The mains-voltage socket on top of a servo motor. Datum: underside z = 0 on the frame, socket centre; x right, y rearward.

- Plug: skirt over a 14.4 × 12.6 hood with 1 mm cut corners, top at z 6; noses in two 12.8 × 4.5 bays, 6 apart, floors at z 1.8. Keys 1 wide, 3 deep: two behind each nose at x ±3, one in front at x 0. M1.6 screws on 20.4 × 13.6, in inserts 2.6 across and 2.5 long.
- Eight blades, 0.4 thick, x ±1.5 and ±4.5. Row y 3 continues below; row y −3 ends at z 0.7. Wings 2.8 wide, z 0.95 to 1.55.
- Frame window 14.4 × 12.8, R3.1. Its front half is a ledge at z −1.5 with an earth lug under a screw at (4.1, −3.3), 5.5 across, rising to z 0.4. Below the window lies the stator core, its top at z −3 and its rear end at y 2.4. Resin later fills the window.
- Water jets; 1 mm sealing cord round the window; 100 °C.
- 60,000 a year.

PBT-GF30 in V0 grade is moulded over the eight blades, so their wings lock in the floor. The mould parts at the base's underside.

The base is 25 × 18.4 mm and 2.5 mm thick, as deep as the inserts. These are knurled and set hot in holes 2.3 mm wide, so the knurls sink 0.15 mm into the plastic all round. In holes of 2.6 mm, as wide as the inserts, the knurls would find no plastic to grip and the plug's screws would pull them out. The hood and bays follow the plug. Keyways of the two bays are staggered along the 1.5 mm wall between them, so they never meet.

Underneath, a groove 1.4 mm wide and 0.75 mm deep squeezes the cord by a quarter. Inside it a rim, 1 mm high with 0.1 mm of play, centres the socket in the window. The rim is cut away round the earth lug, and a 0.7 mm recess clears the screw's head by 0.3 mm.

A keel 10 mm long and 2.4 mm deep hangs just behind the ledge. Three slots of 2.2 × 1 mm pass through it. Resin flows through them and sets, so the socket is held by shape as well as by adhesion. A slide with three fingers forms the slots.

The part in CadQuery (millimetres):

```python
"""Power socket."""

import cadquery as cq

GROOVE_W = 1.4
GROOVE_DEPTH = 0.75
INSERT_HOLE = 2.3  # 0.3 less than the inserts, whose knurls are set hot into the plastic
BASE_L, BASE_W, BASE_T, BASE_R, BASE_PITCH = 25, 18.4, 2.5, 1.6, (20.4, 13.6)  # four M1.6 inserts take the plug's screws
HOOD_CORNER, PRY_SIZE = 1, (0.6, 3.6, 1.7)
HOOD_L, HOOD_W, HOOD_TOP, BAY_L, BAY_W, BAY_PITCH, BAY_FLOOR = 14.4, 12.6, 6, 12.8, 4.5, 6, 1.8
BLADE_T, BLADE_W, BLADE_TOP, SPARE_FOOT = 0.4, 2, 5.6, 0.7
EYE = (0.7, -1.2)  # the tail's solder eye, set back from the stator core
BLADES = [3 * (k - 1.5) for k in range(4)]  # earth, U, V, W
WINDOW_L = 14.4
WINDOW_W = 12.8
WINDOW_R = 3.1
RING_LAND = 1.2
SOCKET_RING = (WINDOW_L + 2 * RING_LAND, WINDOW_W + 2 * RING_LAND, WINDOW_R + RING_LAND)
RIM_PLAY, RIM_T, RIM_H = 0.1, 0.8, 1  # the rim that centres the socket in the window
KEEL_X, KEEL_Y, KEEL_T, KEEL_H = (-3.4, 6.6), 1, 1, 2.4  # the resin runs through the keel's slots and rivets the socket down
KEEL_SLOTS, KEEL_SLOT, KEEL_SLOT_Z = (-1.4, 1.6, 4.6), (2.2, 1), -1.1
EARTH_SPOT = (4.1, -3.3)
EARTH_HEAD = 5.5
UP = (True, True, False)


def tile(length, width, radius, z=0, inset=0, at=(0, 0)):
    """A rounded rectangle at height z, less its draft."""
    sketch = cq.Sketch().rect(length - 2 * inset, width - 2 * inset).vertices().fillet(radius - inset)
    return sketch.moved(cq.Location(cq.Vector(*at, z)))


def slab(sketch, height):
    return cq.Workplane("XY").placeSketch(sketch).extrude(height)


def contact(width, top, foot, wing, waist, tail=()):
    """A flat contact: a pointed tip, two wings that key it into the plastic at waist, and its foot."""
    w, tip = width / 2, min(0.35 * width, 0.6)
    right = [(w, foot), (w, top - 2 * tip), (w - tip, top)]
    outline = right + [(-x, y) for x, y in right[::-1]] + list(tail)
    wings = (
        cq.Workplane("XY", origin=(0, 0, waist))
        .box(BLADE_T, width + 2 * wing, 0.6)
        .edges("|X")
        .fillet(0.15)
    )
    return cq.Workplane("YZ").polyline(outline).close().extrude(BLADE_T / 2, both=True).union(wings)


EYE_L, EYE_R, EYE_FOOT = EYE[0] - BLADE_W / 2, EYE[0] + BLADE_W / 2, EYE[1] - BLADE_W / 2
POWER_TAIL = [(EYE_L, 0), (EYE_L, EYE_FOOT), (EYE_R, EYE_FOOT), (EYE_R, 0)]


def hood_outline(z, inset=0):
    sketch = (
        cq.Sketch()
        .rect(HOOD_L - 2 * inset, HOOD_W - 2 * inset)
        .vertices()
        .chamfer(HOOD_CORNER)
        .reset()
        .vertices()
        .fillet(0.3)
    )
    return sketch.moved(cq.Location(cq.Vector(0, 0, z)))


def power_housing():
    length, width, radius = SOCKET_RING
    socket = slab(tile(BASE_L, BASE_W, BASE_R), BASE_T).faces(">Z").edges().fillet(0.25)
    hood = cq.Workplane("XY").placeSketch(hood_outline(BASE_T, -0.04), hood_outline(HOOD_TOP)).loft(ruled=True)
    socket = socket.union(hood)
    for y in (-BAY_PITCH / 2, BAY_PITCH / 2):
        bay = (
            cq.Workplane("XY")
            .placeSketch(
                tile(BAY_L, BAY_W, 0.3, BAY_FLOOR, 0.05, (0, y)),
                tile(BAY_L, BAY_W, 0.3, HOOD_TOP, at=(0, y)),
            )
            .loft(ruled=True)
        )
        keyways = (
            cq.Workplane("XY", origin=(0, 0, HOOD_TOP - 3))
            .pushPoints([(-3, y + BAY_W / 2), (3, y + BAY_W / 2), (0, y - BAY_W / 2)])
            .box(1, 1, 3, centered=UP)
        )
        socket = socket.cut(bay).cut(keyways)
    socket = socket.cut(cq.Workplane("XY").rarray(*BASE_PITCH, 2, 2).circle(INSERT_HOLE / 2).extrude(BASE_T))
    # notch in the right side
    socket = socket.cut(
        cq.Workplane("XY", origin=((BASE_L - PRY_SIZE[0]) / 2, 0, 0)).box(*PRY_SIZE, centered=UP)
    )

    # underside: O-ring groove, rim, keel, and room over the earth screw and its lug
    groove = slab(tile(length, width, radius, inset=-GROOVE_W / 2), GROOVE_DEPTH).cut(
        slab(tile(length, width, radius, inset=GROOVE_W / 2), GROOVE_DEPTH)
    )
    socket = socket.cut(groove)

    inside = tile(WINDOW_L, WINDOW_W, WINDOW_R, inset=RIM_PLAY + RIM_T)
    rim = (
        slab(tile(WINDOW_L, WINDOW_W, WINDOW_R, inset=RIM_PLAY), -RIM_H)
        .cut(slab(inside, -RIM_H))
        .cut(
            cq.Workplane("XY", origin=(KEEL_X[0], KEEL_Y - KEEL_T / 2 - BASE_W, -RIM_H))
            .box(BASE_L, BASE_W, RIM_H, centered=False)
        )
    )
    keel_slots = (
        cq.Workplane("XZ", origin=(0, KEEL_Y, 0))
        .pushPoints([(x, KEEL_SLOT_Z) for x in KEEL_SLOTS])
        .rect(*KEEL_SLOT)
        .extrude(KEEL_T / 2, both=True)
        .edges("|Y")
        .fillet(0.3)
    )
    keel = (
        cq.Workplane("XY", origin=(sum(KEEL_X) / 2, KEEL_Y, -KEEL_H))
        .box(KEEL_X[1] - KEEL_X[0], KEEL_T, KEEL_H, centered=UP)
        .cut(keel_slots)
    )
    socket = socket.union(rim).union(keel)

    earth_room = (
        slab(inside, SPARE_FOOT)
        .cut(cq.Workplane("XY", origin=(-BASE_L / 2, 0, 0)).box(BASE_L, BASE_W, SPARE_FOOT, centered=False))
        .union(cq.Workplane("XY").center(*EARTH_SPOT).circle(EARTH_HEAD / 2 + 0.2).extrude(SPARE_FOOT))
    )
    return socket.cut(earth_room)


def make_power_socket():
    socket = power_housing()
    power_blade = contact(BLADE_W, BLADE_TOP, SPARE_FOOT, 0.4, 1.25, POWER_TAIL)
    spare_blade = contact(BLADE_W, BLADE_TOP, SPARE_FOOT, 0.4, 1.25)
    for x in BLADES:
        socket = socket.cut(power_blade.translate((x, BAY_PITCH / 2, 0)))
        socket = socket.cut(spare_blade.translate((x, -BAY_PITCH / 2, 0)))
    return socket


result = make_power_socket()
```
